A portable shop press stands on two side members, each running front to back between a post and two castors. We need 400 a year. Heights count from the member's underside, lengths from its middle.

- Post: a flat back 206 mm wide, with M12 bolts 57 mm either side of the middle at 40 mm. A bar on the post sets its weight down on the member at 76 mm.
- Two cross ties, 80 mm wide, butt against the post's side of the member at 245 mm either way, from 5 to 65 mm high.
- Castor shoes: flat floors 150 mm long, centred 395 mm either way, reaching 89 mm outward from the post's back.
- One of the two members also carries a 38 mm side angle on top.
- Some customers use 1/2 in floor bolts, with blocks underneath.
- Load: half of 1,110 kg, press (600 kg) and job (510 kg) together, on a level floor.

One face has to stand against the post and another has to lie on the shoes. A stock angle gives both, so this is 76 x 76 x 8 mm in weldable S235, sawn and drilled.

- **Upright leg:** its top edge takes the post's bar at 76 mm, and it leaves 11 mm above the ties for a weld.
- **Strength:** 5.44 kN over 790 mm between castors gives 5.44 x 0.79/4 = 1.074 kNm. On about 11,600 mm³ that is 93 MPa, with the ties holding the angle against sideways bending.
- **Length:** 914 mm covers 137 mm of each 150 mm shoe and leaves 13 mm at the end for a weld.
- **Holes:** 13.5 mm for the post's bolts and 14 mm for floor bolts. The floor holes 135 mm from the middle stay open, though beside the side angle their nuts need narrow spacers to clear its leg. Those at 432 mm lie over the shoes, which cover them.

The part in build123d (millimetres):

```python
"""Base angle."""

from math import radians, tan
from build123d import *

POINT = 1 / tan(radians(59))  # height of a drill's point for each mm of radius
CASTOR_H = 198
SHOE_T = 5
BASE_Z = CASTOR_H + SHOE_T
ANGLE_LEG, ANGLE_T, ANGLE_L = 76, 8, 914
BASE_BOLT_Y, BASE_BOLT_Z, ANCHOR_Y = 57, 243, (135, 432)
Y = Vector(0, 1, 0)
Z = Vector(0, 0, 1)
UP = (Align.CENTER, Align.CENTER, Align.MIN)
SIDES = (-1, 1)


def hole(at, along, d, depth, tap=None, tap_depth=None, ream=False):
    return {"at": Vector(at), "along": along, "d": d, "depth": depth, "tap": tap, "tap_depth": tap_depth, "ream": ream}


ANGLE_HOLES = [hole((s * y, 45, 0), Z, 14, ANGLE_T + 2) for s in SIDES for y in ANCHOR_Y]
ANGLE_HOLES += [hole((s * BASE_BOLT_Y, 0, BASE_BOLT_Z - BASE_Z), Y, 13.5, ANGLE_T + 2) for s in SIDES]


def drill(holes):
    for h in holes:
        with Locations(Plane(h["at"], z_dir=h["along"]).location):
            Cylinder(h["d"] / 2, h["depth"], align=UP, mode=Mode.SUBTRACT)
            with Locations((0, 0, h["depth"])):
                Cone(h["d"] / 2, 0, h["d"] / 2 * POINT, align=UP, mode=Mode.SUBTRACT)
            if h["tap"]:
                Cylinder(h["tap"][0] / 2, h["tap_depth"], align=UP, mode=Mode.SUBTRACT)


leg = ANGLE_LEG
wall = ANGLE_T
holes = ANGLE_HOLES

with BuildPart() as angle:
    with BuildSketch(Plane.YZ):
        Rectangle(leg, wall, align=Align.MIN)
        Rectangle(wall, leg, align=Align.MIN)
    extrude(amount=ANGLE_L / 2, both=True)
    drill(holes)

result = angle.part
```
